Left half of a toy robot's forearm, which carries a rolling hand and 130 g held 228 mm from the elbow. Children must see inside. 20,000 a year.

Datum: tube axis, x from the elbow, y to the arm's back, depth from the middle plane.
- Elbow pivot at y = −5.7, between cheeks 15 mm either side. An 8 mm square plug, 8.6 mm long, enters from outside and an M4 bolt passes through.
- A cheek lug stops the elbow. It meets an edge 5.3 mm ahead of the pivot.
- The upper arm's 7.6 mm screw column stands between the cheeks, 16.8 mm behind the pivot. The tongue's underside meets it when the elbow is fully bent, at about 120°.
- Right half: 2.2 mm screws from this side at (25.5, 19), (82, 19), (82, −19), into 4.6 mm spigots 0.8 mm high.
- Gearmotor on the axis, x = 30 to 50, with a 9 mm pilot towards the elbow. Its 20.1 mm motor reaches on to x = 78, with its middle at y = 16.6 and 9.6 mm into the right half. That half bulges over it to y = 29.9, and this half shuts the bulge.
- Hand: 40 mm flange at x = 86.6 to 88.6, 34 mm neck, 46 mm body from x = 92. Its 3.5 mm lug, at up to 22.6 mm radius, stops at ±170°.
- Lamp sleeve, 4.5 mm, at (72, 9).
- Four 0.9 mm wires enter round the pivot.

Splitting the forearm lengthwise lets the motor, hand and wires be laid in, and tinted polycarbonate keeps them visible. I mould this half with 1.8 mm walls round a 25 mm outer radius. That leaves a 23.2 mm bore radius, so the hand's body, 23 mm in radius, runs directly in the tube.

A collar at x = 89.1 to 91.5 fits round the neck with 0.2 mm of radial play. The flange behind it keeps the hand from pulling out. Together, collar and tube mouth carry the hand's bending load. The mouth is thickened to 26.2 mm radius, and a 3.5 mm lug beside the collar ends the wrist's travel.

At the elbow the shell becomes a flat tongue 14.6 mm deep, 0.4 mm clear of the cheek. Its square socket tapers with the plug. A 3.2 mm deep slot round the pivot lets the wires in at every bend.

Ribs 1.3 mm thick cradle the gearmotor. The screws sit in deep recesses with 1.8 mm under their heads, and a 4.3 mm socket grips the lamp's sleeve.

The part in build123d (millimetres):

```python
"""Forearm left."""

import functools
import math
from build123d import *

WALL = 1.8
DRAFT = 0.8
PLAY = 0.2
RIB = 1.3
SMALL = dict(d=2.2, clear=2.4, pilot=1.75, boss=4.6, recess=5.4)
SEAT = 1.8  # plastic under a screw's head
SPIGOT = 0.8  # a boss enters its cup so far
FOREARM_PIVOT = (0, -5.7)  # from the axis of the forearm's tube
FORE_R = 25
TONGUE_Z = 14.6
TONGUE_R = 12
RING_T = 1.1
FORE_ROOT = [(5, 29.9), (5, 17.5), (24.5, -9.4), (30, -15.5), (55, -29.9)]
TONGUE_FROM, TONGUE_KNEE, TONGUE_TO, TONGUE_BACK, TONGUE_BELLY = 5, 22, 36, 17, 14.5
FORE_END, CUFF_R, CUFF_L = 115, 26.2, 3.5
FORE_SCREWS = [(25.5, 19), (82, 19), (82, -19)]  # the rear one stands clear of the gearmotor
HUMP_FROM, HUMP_TO, HUMP_SLOPE = 48, 75.5, 5.5
WRIST_DRIVE_X, WRIST_DRIVE_TURN = 30, 30
WRIST_LAMP, FORE_RING, FORE_RING_DEPTH = (72, 9), 72.5, 4.5
ELBOW_SLOT, ELBOW_SLOT_Z = (100, 275), 3.2  # angles round the pivot between which the wires enter the tongue
PLUG = 8
PLUG_L = 8.6
BOLT_D = 4
HAND_REAR = 92
NECK_R = 17
NECK_X = 86.6
NECK_FLANGE_R = 20
NECK_FLANGE_T = 2
WRIST_LUG_W = 3.5
CLOSER = 0.12  # modules by which each pinion stands closer to its wheel, since the bearings' play lets them part under load
BOX_MODULE = 0.5
BOX_PINION = 8
BOX_WHEEL = 31
LAST_MODULE, BOX_OUTPUT = 0.6, 30
BOX_L = 20
WHEEL_ROOM = 9.7
MOTOR_X, SECOND_PIN_ANGLE = 19.2, -30
BOX_SCREWS = [(2, 11.8), (1.2, -11.9)]
PILOT_D = 9
LAMP_GRIP = 2.8
LAMP_SEAT = 4.3
LAMP_MOUTHS = [42.1, 16.5, 16, 14.5]  # of the sockets in tower cover, upper arm, forearm and hand


def polar(radius, angle, centre=(0, 0)):
    return centre[0] + radius * math.cos(math.radians(angle)), centre[1] + radius * math.sin(math.radians(angle))


def bearing(a, b):
    return math.degrees(math.atan2(b[1] - a[1], b[0] - a[0]))


def included(a, b, opposite):
    """The angle between sides a and b of a triangle."""
    return math.degrees(math.acos((a * a + b * b - opposite * opposite) / (2 * a * b)))


def centres(module, *counts):
    return module * (sum(counts) / 2 - CLOSER)


STAGE, LAST_STAGE = centres(BOX_MODULE, BOX_PINION, BOX_WHEEL), centres(LAST_MODULE, BOX_PINION, BOX_OUTPUT)
MOTOR_AT = (MOTOR_X, 0)
SECOND_PIN = polar(LAST_STAGE, SECOND_PIN_ANGLE)  # its wheels pass clear of the motor's pinion
FIRST_PIN = polar(STAGE, bearing(MOTOR_AT, SECOND_PIN) - included(STAGE, math.dist(MOTOR_AT, SECOND_PIN), STAGE), MOTOR_AT)
BOX_CIRCLES = [(0, 0, 11), (*FIRST_PIN, WHEEL_ROOM), (*SECOND_PIN, WHEEL_ROOM), (*MOTOR_AT, 4.3), *((*at, 2.5) for at in BOX_SCREWS)]
ADD, CUT, KEEP = Mode.ADD, Mode.SUBTRACT, Mode.INTERSECT
UP = (Align.CENTER, Align.CENTER, Align.MIN)


def outline(points, inset=0):
    with BuildSketch() as sketch:
        Polygon(*(points if sum(a[0] * b[1] - a[1] * b[0] for a, b in zip(points, [*points[1:], points[0]])) > 0 else points[::-1]), align=None)
        if inset:
            offset(amount=-inset, kind=Kind.INTERSECTION)
    return sketch.sketch


def oblong(x0, x1, y0, y1, radius=0):
    with BuildSketch() as sketch:
        with Locations(((x0 + x1) / 2, (y0 + y1) / 2)):
            RectangleRounded(abs(x1 - x0), abs(y1 - y0), radius) if radius else Rectangle(abs(x1 - x0), abs(y1 - y0))
    return sketch.sketch


def belt(circles, grow=0):
    """The taut outline round circles (x, y, r); r = 0 is a sharp corner."""
    circles = [(x, y, r + grow) for x, y, r in circles]
    turns = [2 * math.pi * k / 1440 + 0.001 for k in range(1440)]
    outermost = [max(circles, key=lambda c: c[0] * math.cos(t) + c[1] * math.sin(t) + c[2]) for t in turns]
    ring = [c for c, before in zip(outermost, outermost[-1:] + outermost) if c != before]
    ways = [bearing(a, b) - math.degrees(math.acos((a[2] - b[2]) / math.dist(a[:2], b[:2]))) for a, b in zip(ring, ring[1:] + ring[:1])]
    with BuildSketch() as sketch:
        with BuildLine():
            for k, (a, b) in enumerate(zip(ring, ring[1:] + ring[:1])):
                if a[2] > 0:
                    CenterArc(a[:2], a[2], ways[k - 1], (ways[k] - ways[k - 1]) % 360)
                Line(polar(a[2], ways[k], a), polar(b[2], ways[k], b))
        make_face()
    return sketch.sketch


def carried(circles, at, turn):
    """Points or circles of the gearmotor, where it sits at that place and angle."""
    return [(*polar(math.hypot(c[0], c[1]), bearing((0, 0), c) + turn, at), *c[2:]) for c in circles]


def tapered(sketch, start, end, draft=DRAFT):
    """A prism that has the sketch's size at start and narrows towards end."""
    face = sketch.faces()[0]
    prism = Solid.extrude_taper(face if face.normal_at().Z > 0 else -face, (0, 0, abs(end - start)), draft)
    return (prism if end > start else prism.mirror(Plane.XY)).moved(Location((0, 0, start)))


def drafted(sketch, start, end, mode=ADD, draft=DRAFT):
    add(tapered(sketch, start, end, draft), mode=mode)


def lean(depth, draft=DRAFT):
    return abs(depth) * math.tan(math.radians(draft))


def rib(x0, x1, y0, y1, root, tip, mode=ADD, draft=0.6):
    """A rib or pocket that has these sizes at its tip and widens towards its root."""
    more = lean(tip - root, draft)
    drafted(oblong(min(x0, x1) - more, max(x0, x1) + more, min(y0, y1) - more, max(y0, y1) + more), root, tip, mode, draft)


def post(places, d, root, tip, mode=ADD, draft=0.6):
    """Round bosses or recesses of diameter d at the tip, which widen towards the root."""
    radii = (d / 2 + lean(tip - root, draft), d / 2)
    with Locations(*[(x, y, min(root, tip)) for x, y in places]):
        Cone(*(radii if tip > root else radii[::-1]), abs(tip - root), align=UP, mode=mode)


def pin(places, d, start, end, mode=ADD):
    with Locations(*[(x, y, min(start, end)) for x, y in places]):
        Cylinder(d / 2, abs(end - start), align=UP, mode=mode)


def bore(places, d, mouth, end):
    """Cored holes of diameter d at the mouth, which narrow by the least draft."""
    post(places, d - 2 * lean(end - mouth, 0.55), mouth, end, CUT, 0.55)


def rod(radius, x0, x1, y=0, z=0, mode=ADD):
    """A cylinder along x."""
    with Locations(((x0 + x1) / 2, y, z)):
        Cylinder(radius, abs(x1 - x0), rotation=(0, 90, 0), mode=mode)


def turned(points, axis=Axis.Z, mode=ADD):
    """Revolves (radius, z) points about z, or (x, radius) points about x with the seam below the parting."""
    revolve((Plane.XZ * outline(points)) if axis == Axis.Z else (Rot(-90, 0, 0) * outline(points)), axis, mode=mode)


def screw_columns(places, size, right, height, joint=0):
    """In a room: the right half's bosses, or the left half's cups."""
    if right:
        post(places, size["boss"], height, 0, CUT)
    else:
        post(places, size["recess"] + 2.4, height, joint, CUT)


def screw_holes(places, size, right, height, joint=0, depth=12):
    """In a shell: spigots and pilots, or recesses and clearance holes. The joint lies so far inside the left half."""
    if right:
        post(places, size["boss"] - 0.02 - 2 * lean(joint + SPIGOT, 0.6), 0, -joint - SPIGOT)
        bore(places, size["pilot"], -joint - SPIGOT, depth - joint)
    else:
        post(places, size["recess"], height, joint + SPIGOT + SEAT, CUT)
        pin(places, size["boss"] + PLAY, joint, joint + SPIGOT, CUT)
        pin(places, size["clear"], joint, height, CUT)


def lamp_socket(at, height, mouth):
    post([at], LAMP_SEAT + 2.2, height, mouth, CUT)
    pin([at], LAMP_SEAT, mouth, mouth + LAMP_GRIP + PLAY)


SOCKET_FLOOR = TONGUE_Z - PLUG_L - 0.4


def pivot_column(at):
    """In a room: the tube round the pivot bolt, and the boss for the journal's square."""
    post([at], BOLT_D + 3.8, TONGUE_Z, 0, CUT)
    post([at], PLUG + 6, TONGUE_Z, SOCKET_FLOOR - 2, CUT)


def tongue_socket(at):
    drafted(Pos(*at) * oblong(-PLUG / 2, PLUG / 2, -PLUG / 2, PLUG / 2, 1), TONGUE_Z, SOCKET_FLOOR, CUT, 0.55)
    post([at], BOLT_D + 0.3, 0, SOCKET_FLOOR, CUT, 0.55)


def cradle(circles, start, end, way):
    """In a room: the way of a gearmotor that lies along x, into the half on that side. Circles are (y, z, r)."""
    circles = [(y, way * z, r) for y, z, r in circles]
    swept = belt(circles + [(y + math.copysign(0.8, y), z - 50, r) for y, z, r in circles], 0.1)
    return Solid.extrude((Plane.YZ.offset(start) * swept).faces()[0], (end - start, 0, 0))


FORE_HEIGHT = 28
WRIST_CIRCLES = carried([(x, -y, r) for x, y, r in BOX_CIRCLES], (0, 0), WRIST_DRIVE_TURN)
COLLAR_PLAY = 0.5
COLLAR_X = NECK_X + NECK_FLANGE_T + COLLAR_PLAY


def hump(right, inset):
    """The right half's fin, under which the wrist motor lies, or the left half's flat plate that shuts it."""
    section = [(0, 0), (FORE_ROOT[0][1] + 1, 0), (FORE_ROOT[0][1] + 1, 7.6), (21.6, 22.8), (12, 23.2), (0, 18)] if right else [(0, 0), (32, 0), (32, 2), (0, 3)]
    with BuildPart() as fin:
        extrude(Plane.YZ.offset(HUMP_FROM - 15) * outline([(y - inset * (y > 15), z - inset * 1.1 * (z > 0)) for y, z in section]), 60, dir=(1, 0, 0))
        foot = HUMP_SLOPE / (FORE_ROOT[0][1] - FORE_R)
        side = [(HUMP_FROM - 7 * foot, FORE_ROOT[0][1] - 7), (HUMP_FROM - 7 * foot, 2), (HUMP_TO + 5 * foot, 2), (HUMP_TO + 5 * foot, FORE_ROOT[0][1] - 5), (HUMP_TO, FORE_ROOT[0][1]), (HUMP_FROM, FORE_ROOT[0][1])]
        drafted(outline(side, inset), 0, FORE_HEIGHT, KEEP)
    return fin.part


@functools.cache
def fore_body(right, inset=0):
    end = FORE_END + 2 * (inset > 0)
    with BuildPart() as body:
        cuff = [(FORE_END + 1, CUFF_R), (FORE_END - CUFF_L, CUFF_R), (FORE_END - CUFF_L - 1, FORE_R)] if not inset else [(end, FORE_R - inset)]
        turned([(0, 0), (cuff[0][0], 0), *cuff, (0, FORE_R - inset)], Axis.X)
        drafted(outline([*FORE_ROOT, (end + 2 * inset, FORE_ROOT[-1][1]), (end + 2 * inset, FORE_ROOT[0][1])], inset), 0, FORE_HEIGHT, KEEP)
        drafted(belt([(*FOREARM_PIVOT, TONGUE_R), (TONGUE_KNEE, 2.5 - TONGUE_BELLY, 2.5), (TONGUE_TO, 2.5 - TONGUE_BELLY, 2.5)], -inset), 0, TONGUE_Z - inset)
        drafted(oblong(TONGUE_FROM + 0.3 + inset, TONGUE_TO, FOREARM_PIVOT[1] - 5, TONGUE_BACK - inset), 0, TONGUE_Z - inset)
        if right or not inset:
            add(hump(right, inset * 0.85))
    return body.part


def fore_notch():
    """The slot round the tongue. The wires come in behind the upper arm's screw column at every bend, and wind on the bolt's tube."""
    angles = [ELBOW_SLOT[0] + (ELBOW_SLOT[1] - ELBOW_SLOT[0]) * k / 4 for k in range(5)]
    inner, outer = ([polar(radius, angle, FOREARM_PIVOT) for angle in angles] for radius in (TONGUE_R - 4, TONGUE_R + 3))
    return tapered(outline(inner + outer[::-1]), 0, ELBOW_SLOT_Z)


right = False

way = 1 if right else -1
with BuildPart() as ribs:
    for x in (WRIST_DRIVE_X - 1.6, WRIST_DRIVE_X + 8):
        rib(x, x + RIB, -FORE_R if right else 1, FORE_R if x > WRIST_DRIVE_X else 14, FORE_HEIGHT, 0)
    rib(WRIST_DRIVE_X + BOX_L + 0.3, WRIST_DRIVE_X + BOX_L + 0.3 + RIB, -FORE_R, -7.5 if right else -10, FORE_HEIGHT, 0)
    add(cradle(WRIST_CIRCLES, WRIST_DRIVE_X + 4, WRIST_DRIVE_X + 12, way), mode=CUT)
    rod(PILOT_D / 2 + 0.1, WRIST_DRIVE_X - 4, WRIST_DRIVE_X + 1, mode=CUT)
with BuildPart() as ring:  # the right half's ends short of the motor
    rib(FORE_RING, FORE_RING + RING_T, -FORE_R, 0 if right else FORE_R, FORE_HEIGHT, 0)
    rod(FORE_R - FORE_RING_DEPTH, FORE_RING - 2, FORE_RING + 3, mode=CUT)
with BuildPart() as collar:
    rib(COLLAR_X, HAND_REAR - COLLAR_PLAY, -FORE_R, FORE_R, FORE_HEIGHT, 0)
    if not right:  # the wrist's stop
        rib(NECK_X, COLLAR_X + 0.5, -WRIST_LUG_W / 2, WRIST_LUG_W / 2, FORE_HEIGHT, NECK_FLANGE_R + 0.5)
    rod(NECK_R + PLAY, NECK_X, FORE_END, mode=CUT)
with BuildPart() as room:
    add(fore_body(right, WALL))
    if right:
        rod(BOX_CIRCLES[3][2] + PLAY, WRIST_DRIVE_X, HUMP_FROM + 2, *WRIST_CIRCLES[3][:2])
    add(ribs.part, mode=CUT)
    add([collar.part, ring.part], mode=CUT)
    pivot_column(FOREARM_PIVOT)
    screw_columns(FORE_SCREWS, SMALL, right, FORE_HEIGHT)
    if not right:
        lamp_socket(WRIST_LAMP, FORE_HEIGHT, LAMP_MOUTHS[2])
with BuildPart() as half:
    add(fore_body(right))
    add(room.part, mode=CUT)
    screw_holes(FORE_SCREWS, SMALL, right, FORE_HEIGHT, depth=13)
    tongue_socket(FOREARM_PIVOT)
    add(fore_notch(), mode=CUT)
    if not right:
        mirror(about=Plane.XY, mode=Mode.REPLACE)

result = half.part
```
